It carries a rotary stage's bearing and motor stator on the base. Heights are from the mounting face, angles from +x.

- Base: 92 mm socket, floor z 14.5; six M3 screws from below on 84 mm, from 30°; 3 mm dowel at x 42.
- Bearing 60 x 10 mm, z 20.5 to 30.5, entering from below. Its clamp, 75.4 mm across, z 15 to 20, with a 59.8 mm land up to the bearing at z 20.5, has eight M3 screws on 67 mm from 22.5°.
- Hub, turning: 41 mm across to z 35.5, then 60.
- Stator: bore 66.2, z 29.5 to 42.5; 3.6 mm key nose at radius 34, 0°, z 30 to 42. End turns from z 27, bore 71.4.
- Wires: 3 mm bushes at radius 41.5, 75/105/135°; 3 mm sleeve at 285°.
- Sensor board at 240°, resting at z 23: M2.5 screws at radius 43, ±17°; 7 mm wide plug hanging to z 16.7.
- 5.3 N m tilt, 210 N down, 4 N m torque, 11 W heat.
- 150 yearly.

The 11 W from the stator flows past the bearing. An aluminium seat would open (23 − 12) × 10⁻⁶ × 60 × 40 = 0.026 mm in a 40 K rise, so this is C45 steel, nickel-plated against rust. It is turned from tube. The 60.01 mm seat, the lip above it, the foot's face and its pilot are ground in one holding, which squares the bearing to the base. A wheel can't grind a sharp corner where the seat and the lip meet, and a rounded one could hold the bearing off the lip. So a relief 1 mm wide and 0.3 mm deep is turned in both faces at that corner before grinding, with 45° ends to suit an undercutting tool. It leaves the bearing 3 mm of the lip's width to rest on.

The wall is 8.5 mm thick where the clamp's threads end. Above z 26.8 it steps in to 71.2 mm, to pass inside the end turns, and then to 66 mm for the stator. The top bore of 61 mm clears the hub by 0.5 mm and leaves 2.5 mm of wall, or 1.5 mm at the keyway. That wall carries no payload, and 4 N m of motor torque over the glued seat is 0.05 MPa.

The 8.5 mm thick foot is tapped for the base screws and drilled for the wires. A notch 17 mm wide, open at the rim, lets the sensor plug hang through.

The part in CadQuery (millimetres):

```python
"""Bearing housing. Holds the bearing inside and the stator outside. It is steel, and so grows with the bearing as the motor warms it"""

import math
import cadquery as cq

EDGE, LEAD_IN = 0.3, 0.5
PITCH = {2: 0.4, 2.5: 0.45, 3: 0.5, 4: 0.7, 6: 1}
CLEAR = {2: 2.4, 2.5: 2.9, 3: 3.4, 4: 4.5}
DOWEL_D = 3
FREE = 0.03
GAP = 0.5
BEARING_OD = 60
BEARING_W = 10
BEARING_Z = 20.5
SEAT_D = BEARING_OD + 0.01
BEARING_TOP = BEARING_Z + BEARING_W
OUTER_SHOULDER = 51.5
RELIEF_W, RELIEF_DEEP = 1, 0.3  # in both the seat and the lip where they meet, for the grinding wheel's edge
CLAMP_GAP = 0.3
HUB_FLANGE_Z = 35.5
HUB_D = 60
CLAMP_SCREWS, CLAMP_T, CLAMP_LAND = 8, 5, 0.5
OUTER_CLAMP_Z, OUTER_CLAMP_D, OUTER_CLAMP_PCD, OUTER_TAPPED = BEARING_Z - CLAMP_LAND - CLAMP_T, 75.4, 67, 5.5
CLAMP_SEAT_Z = OUTER_CLAMP_Z + CLAMP_T + CLAMP_GAP
SEAT_Z = 14.5
FOOT_D = 92
FOOT_TOP = 23
FOOT_PCD = 84
WALL_D, WALL_TOP, SHOULDER_D = 77, 26.8, 71.2  # of the bearing housing, round the bearing and under the stator
SHEETS = 24
SHEET_T = 0.5
STACK_Z = 30
STACK_H = SHEETS * SHEET_T
STACK_TOP = STACK_Z + STACK_H
STATOR_SEAT = 66
KEY_AT = 34
KEYWAY_D = 4
INSULATOR_T = 0.5
WOUND_Z = STACK_Z - INSULATOR_T
LEAD_R = 41.5
LEAD_ANGLES = (75, 105, 135)
LEAD_HOLE = 3
NTC_ANGLE = 285
WINDOW_R = 2.5
HALL_ANGLE = 240
HALL_OUT = 50.5
HALL_SCREW_R = 43
HALL_SCREW_ANGLE = 17
NOTCH_FROM = 39.5
NOTCH_W = 17


def polar(r, angle):
    return r * math.cos(math.radians(angle)), r * math.sin(math.radians(angle))


def circle_of(pcd, count, start=0):
    return [polar(pcd / 2, start + 360 * k / count) for k in range(count)]


OUTER_CLAMP_HOLES = circle_of(OUTER_CLAMP_PCD, CLAMP_SCREWS, 180 / CLAMP_SCREWS)
FOOT_HOLES = circle_of(FOOT_PCD, 6, 30)
LEAD_HOLES, NTC_HOLE = [polar(LEAD_R, a) for a in LEAD_ANGLES], polar(LEAD_R, NTC_ANGLE)
HALL_HOLES = [polar(HALL_SCREW_R, HALL_ANGLE + s * HALL_SCREW_ANGLE) for s in (-1, 1)]
FOOT_DOWEL = (FOOT_PCD / 2, 0)
FOOT_R = (FOOT_D - 0.02) / 2
CARRIER_OUTSIDE = [(STATOR_SEAT / 2, STACK_TOP, LEAD_IN), (STATOR_SEAT / 2, WOUND_Z), (SHOULDER_D / 2, WOUND_Z, EDGE), (SHOULDER_D / 2, WALL_TOP), (WALL_D / 2, WALL_TOP, EDGE),
                   (WALL_D / 2, FOOT_TOP), (FOOT_R, FOOT_TOP, EDGE), (FOOT_R, SEAT_Z, EDGE)]
CARRIER_SEAT = [(OUTER_CLAMP_D / 2 + 0.1, SEAT_Z, LEAD_IN), (OUTER_CLAMP_D / 2 + 0.1, CLAMP_SEAT_Z), (SEAT_D / 2, CLAMP_SEAT_Z, LEAD_IN), (SEAT_D / 2, BEARING_TOP - RELIEF_W),
                (SEAT_D / 2 + RELIEF_DEEP, BEARING_TOP - RELIEF_W + RELIEF_DEEP), (SEAT_D / 2 + RELIEF_DEEP, BEARING_TOP + RELIEF_DEEP),
                (SEAT_D / 2 - RELIEF_W + RELIEF_DEEP, BEARING_TOP + RELIEF_DEEP), (SEAT_D / 2 - RELIEF_W, BEARING_TOP),
                (OUTER_SHOULDER / 2, BEARING_TOP, EDGE)]
CARRIER_MOUTH = [(OUTER_SHOULDER / 2, HUB_FLANGE_Z - GAP), (HUB_D / 2 + GAP, HUB_FLANGE_Z - GAP), (HUB_D / 2 + GAP, STACK_TOP, EDGE)]


def chamfered(points):
    """The corners of a profile, with those that carry a third number broken by so much."""
    out = []
    for k, p in enumerate(points):
        if len(p) == 2:
            out.append(p)
            continue
        for q in (points[k - 1], points[(k + 1) % len(points)]):
            part = p[2] / math.dist(p[:2], q[:2])
            out.append((p[0] + (q[0] - p[0]) * part, p[1] + (q[1] - p[1]) * part))
    return out


def core_depth(d, deep):
    """How deep the core hole of a blind thread is drilled."""
    return deep + 1.6 * PITCH[d]


def at_height(z):
    return cq.Workplane("XY", origin=(0, 0, z))


def hall_notch(to, height):
    return (
        at_height(SEAT_Z)
        .transformed(rotate=(0, 0, HALL_ANGLE))
        .center((NOTCH_FROM + to) / 2, 0)
        .rect(to - NOTCH_FROM, NOTCH_W)
        .extrude(height)
        .edges("|Z")
        .fillet(WINDOW_R)
    )


foot = FOOT_TOP - SEAT_Z

carrier = (
    cq.Workplane("XZ")
    .polyline(chamfered(CARRIER_OUTSIDE + CARRIER_SEAT + CARRIER_MOUTH))
    .close()
    .revolve(360, (0, 0, 0), (0, 1, 0))
)

# Blind threads with their core holes
for d, deep in ((3, OUTER_TAPPED), (3 - PITCH[3], core_depth(3, OUTER_TAPPED))):
    carrier = carrier.cut(at_height(CLAMP_SEAT_Z).pushPoints(OUTER_CLAMP_HOLES).circle(d / 2).extrude(deep))

# Holes through the foot
for points, d in (
    (FOOT_HOLES, 3),
    (HALL_HOLES, CLEAR[2.5]),
    (LEAD_HOLES, LEAD_HOLE),
    ([FOOT_DOWEL], DOWEL_D + FREE),
):
    carrier = carrier.copyWorkplane(at_height(FOOT_TOP)).pushPoints(points).hole(d, foot)

carrier = (
    carrier.copyWorkplane(at_height(FOOT_TOP))
    .pushPoints([NTC_HOLE])
    .cskHole(CLEAR[3], CLEAR[3] + 2 * LEAD_IN, 90, foot)
)

carrier = carrier.cut(hall_notch(HALL_OUT, foot))

# Keyway
carrier = carrier.copyWorkplane(at_height(STACK_TOP)).pushPoints([(KEY_AT, 0)]).hole(KEYWAY_D, STACK_H)

result = carrier
```
